This body bolts to a flat frame and holds a complete ball bearing insert for a 50 mm shaft. Axial positions are from the ball plane.

- Shaft axis 57.2 mm above the frame; two M16 bolts 159 mm apart, up to 3 mm out.
- The insert's outside is a steel sphere, 90 mm across and 24 mm wide. Grip it by about 0.01 mm, yet let it be tilted 2.5 degrees. It must go in and come out whole, with its 62 mm inner ring, which stands out 32.6 mm in front of the plane and 19 mm behind.
- A 2.5 mm pin on the insert, 6.5 mm behind the plane, reaches 45.6 mm radius. It must meet a stop if the insert creeps round.
- Grease goes from an M6 × 1 nipple, 12.2 mm tall with its cap, to a 2.5 mm wide groove round the insert, 6.5 mm in front.
- Shocks: 20 kN down, 10 kN up or sideways, 4 kN along the shaft.
- At most 125 mm high and 2.4 kg; outdoors, -10 to 80 °C.
- 60,000 a year.

The grip has to survive 80 °C. An aluminium seat would open about 0.06 mm more than the steel sphere grows, so I choose grey iron, sand cast for this volume and parted in the middle plane.

One piece saves a cap and its bolts. The insert enters edgewise through two slots in the back, 29 mm wide and out to 46.5 mm radius, and is then swung upright. The 5 mm beyond its own width let it pass 2 mm off centre, so that the inner ring's longer end clears the seat's edge at 43.6 mm radius. The same slots stop the pin. They leave about 7.5 mm of wall, the price of a body without a joint.

The seat is 22 mm wide, turned and ground. Its 4 mm grease groove lies in the unslotted front half. An upright nipple on the 56.5 mm boss would reach 125.9 mm, so the boss leans 46.5 degrees.

To save mass, the body is 39 mm wide at the axis and the web 26 mm, against 60 mm at the feet. Bolt slots of 20 × 25 mm give 4.5 mm of setting each way.

The part in build123d (millimetres):

```python
"""Housing."""

import math
from build123d import *

AXIS_Z = 57.2
LENGTH, WIDTH = 206, 60
BOLT_PITCH, SLOT_L, SLOT_W = 159, 25, 20  # slots for M16 bolts
FOOT_X, FOOT_H, TOE_H, FOOT_CORNER = 40, 18.5, 16, 7  # inner end; heights at the inner and outer end
PAD_END, PAD_W, PAD_H = 99, 36, 21
BODY_R, BODY_W = 54.5, 39  # width at the height of the axis
LEAN, SPLAY = 3.5, 1.5  # the body widens and its legs spread toward the feet
FLARE_Z, FLARE_R, FLARE_ANGLE = 25, 12, 60
WEB_W, ARCH_H, ARCH_SPAN = 26, 2.5, 74
MOUTH_R, MOUTH_DRAFT = 47.5, 4
DRAFT, LEAST_DRAFT, BLEND, EDGE = 2, 1, 2, 1.5
SEAM_W, SEAM_H = 5, 0.3  # the fettled parting seam
BASE_STOCK, BOSS_STOCK, CAST_BORE = 3, 1.5, 82  # as cast
SPHERE_D, SEAT_GRIP = 90, 0.01  # the insert's outside, and how tightly the seat holds it
SEAT_D, SEAT_W = SPHERE_D - SEAT_GRIP, 22  # spherical seat, within 90 K7
LOAD_SLOT_W, LOAD_SLOT_R = 29, 46.5  # two loading slots in the back
GREASE_Z = 6.5  # grease port and grooves, from the ball plane toward the front
SEAT_GROOVE_W, SEAT_GROOVE_D = 4, 92
PORT_ANGLE, PORT_R, BOSS_D, BOSS_SLOPE, BOSS_DRAFT = 46.5, 56.5, 10, 50, 4
PORT_THREAD, PORT_DEEP, PORT_BORE = 6.4, 8, 3
NIPPLE_D = 6
NIPPLE_PITCH = 1
UP = (Align.CENTER, Align.CENTER, Align.MIN)
SHOULDER = Vector(0, AXIS_Z) + Vector(BODY_R, 0).rotate(Axis.Z, SPLAY)  # (x, z) of a leg's upper and lower end
ANKLE = Vector(SHOULDER.X + (SHOULDER.Y - FLARE_Z) * math.tan(math.radians(SPLAY)), FLARE_Z)
INSERT = Pos(0, 0, AXIS_Z) * Rot(90, 0, 0)
PORT = Pos(0, -GREASE_Z, AXIS_Z) * Rot(0, -PORT_ANGLE, 0) * Pos(0, 0, PORT_R)


def edges_at(builder, *points):
    """The edge that passes nearest to each point."""
    return [builder.edges().sort_by_distance(point)[0] for point in points]


def make_pad():
    """The front half of one bolt pad."""
    with BuildPart() as pad:
        with BuildSketch(Plane.XY.offset(FOOT_H / 2)):
            with Locations((PAD_END / 2, 0)):
                SlotOverall(PAD_END, PAD_W)
            split(bisect_by=Plane.XZ)
            split(bisect_by=Plane.YZ.offset(MOUTH_R))
        extrude(amount=PAD_H - FOOT_H / 2)
        draft(pad.faces().sort_by(Axis.Z)[-1], Plane.XZ, LEAST_DRAFT)
    return pad.part


def make_quarter():
    """The front right quarter of the casting, drafted from the parting plane y = 0."""
    bolt, face, side, web = BOLT_PITCH / 2, -BODY_W / 2, -WIDTH / 2, -WEB_W / 2
    with BuildPart() as quarter:
        with BuildSketch(Plane.XZ):  # ring and leg
            with BuildLine():
                leg = Line(SHOULDER, ANKLE)
                flare = JernArc(ANKLE, leg % 1, FLARE_R, FLARE_ANGLE)
                Polyline(flare @ 1, (FOOT_X, (flare @ 1).Y), (FOOT_X, SHOULDER.Y), SHOULDER)
            make_face()
            with Locations((0, AXIS_Z)):
                Circle(BODY_R)
            split(bisect_by=Plane.YZ)
        extrude(amount=WIDTH / 2)
        split(bisect_by=Plane((0, face, AXIS_Z), z_dir=Vector(0, 1, 0).rotate(Axis.X, -LEAN)))
        with BuildSketch(Plane.XZ):  # foot
            Polygon((FOOT_X, -BASE_STOCK), (LENGTH / 2, -BASE_STOCK), (LENGTH / 2, TOE_H), (FOOT_X, FOOT_H), align=None)
        extrude(amount=WIDTH / 2)
        draft([f for f in quarter.faces() if abs(f.normal_at().Y) < 0.01 and f.center().X > 1], Plane.XZ, DRAFT)
        with BuildSketch(Plane.XZ):  # web
            with Locations((0, -BASE_STOCK)):
                Rectangle(MOUTH_R, AXIS_Z, align=Align.MIN)
        extrude(amount=WEB_W / 2)
        split(bisect_by=Plane((0, 0, -BASE_STOCK), z_dir=Vector(0, 0, 1).rotate(Axis.X, -DRAFT)))
        fillet(edges_at(quarter, (LENGTH / 2, side, FOOT_H / 2)), FOOT_CORNER)
        fillet(edges_at(quarter, (BODY_R, face, AXIS_Z)), EDGE)
        add(make_pad())
        fillet(edges_at(quarter, (bolt, -PAD_W / 2, TOE_H)), BLEND)
        fillet(edges_at(quarter, (bolt, -PAD_W / 2, PAD_H)), EDGE / 2)
        fillet(edges_at(quarter, (MOUTH_R, face - BLEND, FOOT_H)), EDGE)
        under_ring = (FOOT_X / 2, web, FOOT_H / 2)
        fillet(edges_at(quarter, under_ring, (FOOT_X, web, FOOT_H / 2), (FOOT_X, web - 2 * BLEND, FLARE_Z)), BLEND)
        fillet(edges_at(quarter, (bolt, side, FOOT_H), (FOOT_X, side, FOOT_H / 2), (FOOT_X, side + 2 * BLEND, FOOT_H)), BLEND)
        with BuildSketch(Plane.XZ) as relief:  # arch between the feet
            with BuildLine():
                arch = ThreePointArc((ARCH_SPAN / 2, 0), (0, ARCH_H), (-ARCH_SPAN / 2, 0))
                Polyline(arch @ 1, (-ARCH_SPAN / 2, -FOOT_H), (ARCH_SPAN / 2, -FOOT_H), arch @ 0)
            make_face()
            fillet(relief.vertices().group_by(Axis.Y)[-1], BLEND)
        extrude(amount=WIDTH, taper=-DRAFT, mode=Mode.SUBTRACT)
    return quarter.part


def make_boss():
    """The nipple's boss as cast. It runs back to the parting plane and widens toward it, so that it draws."""
    top = BOSS_D / 2 - BOSS_STOCK * math.tan(math.radians(BOSS_SLOPE))
    with BuildPart() as boss:
        with BuildSketch(PORT * Pos(0, 0, BOSS_STOCK)):
            with BuildLine():
                nose = CenterArc((0, 0), top, 180 + BOSS_DRAFT, 180 - 2 * BOSS_DRAFT)
                heel = CenterArc((0, GREASE_Z), top + GREASE_Z * math.sin(math.radians(BOSS_DRAFT)), -BOSS_DRAFT, 180 + 2 * BOSS_DRAFT)
                Line(nose @ 1, heel @ 0)
                Line(heel @ 1, nose @ 0)
            make_face()
        extrude(amount=BODY_R - PORT_R - BOSS_STOCK - EDGE)
        draft(boss.faces().sort_by(PORT.z_axis)[1:-1], Plane(PORT).offset(BOSS_STOCK), BOSS_SLOPE)
    return boss.part


def make_casting():
    """The shape of the casting: with its machining stock, without the cored bolt slots."""
    with BuildPart() as casting:
        add(make_quarter())
        mirror(about=Plane.YZ)
        with BuildSketch(Plane.XZ.offset(SEAT_W / 2)):  # recessed mouth
            with Locations((0, AXIS_Z)):
                Circle(MOUTH_R)
        extrude(amount=WIDTH / 2, taper=-MOUTH_DRAFT, mode=Mode.SUBTRACT)
        fillet(edges_at(casting, (0, -BODY_W / 2, AXIS_Z + MOUTH_R), (0, -SEAT_W / 2, AXIS_Z + MOUTH_R)), EDGE)
        with BuildSketch(Plane.XZ):
            with Locations((0, AXIS_Z)):
                Circle(CAST_BORE / 2)
        extrude(amount=WIDTH / 2, taper=-DRAFT, mode=Mode.SUBTRACT)
        mirror(about=Plane.XZ)
        add(make_boss())
        fillet(casting.edges(Select.NEW), 2 * EDGE)
        with BuildSketch(Plane.XZ):  # parting seam, over the ring, down the legs and across the toes
            with BuildLine():
                crest = CenterArc((0, AXIS_Z), BODY_R + SEAM_H, SPLAY, 180 - 2 * SPLAY)
                Polyline(crest @ 1, (-ANKLE.X - SEAM_H, PAD_H), (ANKLE.X + SEAM_H, PAD_H), crest @ 0)
            make_face()
            with Locations((0, AXIS_Z)):
                Circle(MOUTH_R, mode=Mode.SUBTRACT)
            with Locations(*[(side * (LENGTH / 2 + SEAM_H - BLEND), TOE_H / 2 - BLEND) for side in (1, -1)]):
                Rectangle(2 * BLEND, TOE_H)
        extrude(amount=SEAM_W / 2, both=True, taper=DRAFT)
        with BuildPart(mode=Mode.SUBTRACT) as slots:  # loading slots
            with BuildSketch(Plane.XZ) as outline:
                with Locations((0, AXIS_Z)):
                    Circle(LOAD_SLOT_R)
                    Rectangle(LENGTH, LOAD_SLOT_W, mode=Mode.INTERSECT)
                fillet(outline.vertices(), 2 * EDGE)
            extrude(amount=-WIDTH / 2)
            draft(slots.faces().sort_by(Axis.Y)[1:-1], Plane.XZ, LEAST_DRAFT)
            fillet(slots.edges().group_by(Axis.Y)[0], BLEND)
    return casting.part


with BuildPart() as housing:
    add(make_casting())
    split(bisect_by=Plane.XY)  # milled base
    with BuildSketch():
        with GridLocations(BOLT_PITCH, 0, 2, 1):
            SlotOverall(SLOT_L, SLOT_W)
    extrude(amount=PAD_H, mode=Mode.SUBTRACT)
    with Locations(INSERT):
        Sphere(SEAT_D / 2, mode=Mode.SUBTRACT)
        with Locations((0, 0, GREASE_Z)):
            Cylinder(SEAT_GROOVE_D / 2, SEAT_GROOVE_W, mode=Mode.SUBTRACT)
    with Locations(PORT):  # milled boss, the nipple's tapped hole, and the passage into the groove
        Cylinder(2 * BOSS_D, 2 * BOSS_STOCK, align=UP, mode=Mode.SUBTRACT)
        Hole(NIPPLE_D / 2, PORT_THREAD)
        Hole((NIPPLE_D - NIPPLE_PITCH) / 2, PORT_DEEP)
        Hole(PORT_BORE / 2, PORT_R - CAST_BORE / 2)

result = housing.part
```
